Please design the cargo floor of a single-use glider; we need 100 a year. Datum: nose seam y = 0, y aft, x from the centre line.

The body's sides have their inner faces at x = ±364, with a 35 mm longeron along each. The bay runs from y = 9 to 1,551 and holds 320 kg on pads 640 mm wide; the floor carries it at 3 g.

A steel tie, 60 mm wide, crosses the top at y = 845, with 6.6 mm holes at x = ±90 and ±270. A skid board lies flat against the underside from y = 560 to 1,350. It has pilot holes for 5 mm screws at x = ±290, y = 605 to 1,305 in steps of 175.

The 6 mm belly panel starts at y = 1,765, flush with the underside. A range finder stands on the floor at x = 0, y = 1,660 and looks down; its lenses lie within 24 x 12 mm. Expect rain and wet ground.

The load sets the thickness. At 3 g, 9.4 kN spread over the bay bends the floor between the longerons, 658 mm apart. In 12 mm plywood that gives about 21 MPa; 9 mm would give 38, which leaves too little.

The panel is 728 mm wide and 1,805 mm long, so it comes out of one standard sheet without a joint. It is routed underside up. In that set-up its rear 40 mm gets a rebate 6 mm deep, into which the belly panel laps for a flush glued joint.

The four tie bolts are countersunk from below, because the skid board lies flat over them. The ten skid screws go the other way: their 5.5 mm holes are countersunk from above, so that the heads stay clear of the honeycomb. A 26 x 14 mm slot gives the range finder its view. Grey paint seals the wood.

The model, in build123d:

```python
"""Floor."""

from functools import cache
from build123d import *

ply = 6  # sides, decks, lids, gussets, ribs
half_width = 370
floor_t = 12
box_end, floor_lap = 1765, 40
inside = half_width - ply
skid_screws = [(x, y) for x in (-290, 290) for y in range(605, 1306, 175)]
sensor_y = 1660
ranger_window = (26, 14)
pivot_y = 845
tie_bolt_xs = (-270, -90, 90, 270)


def facing(origin, z):
    return Plane(origin, z_dir=z).location


@cache
def make_floor():
    """Underside up; the belly panel laps into the rebate."""
    with BuildPart() as floor:
        with BuildSketch():
            Rectangle(2 * inside, box_end + floor_lap, align=(Align.CENTER, Align.MIN))
            with Locations((0, sensor_y)):
                SlotOverall(*ranger_window, mode=Mode.SUBTRACT)
        extrude(amount=-floor_t)
        with Locations((0, box_end)):
            Box(2 * inside, floor_lap, ply, align=(Align.CENTER, Align.MIN, Align.MAX), mode=Mode.SUBTRACT)
        with Locations(*[(x, pivot_y) for x in tie_bolt_xs]):
            CounterSinkHole(6.6 / 2, 13.6 / 2, counter_sink_angle=90)
        with Locations(*[facing((x, y, -floor_t), (0, 0, -1)) for x, y in skid_screws]):
            CounterSinkHole(5.5 / 2, 10.2 / 2, counter_sink_angle=90)
    return floor.part


result = make_floor()
```
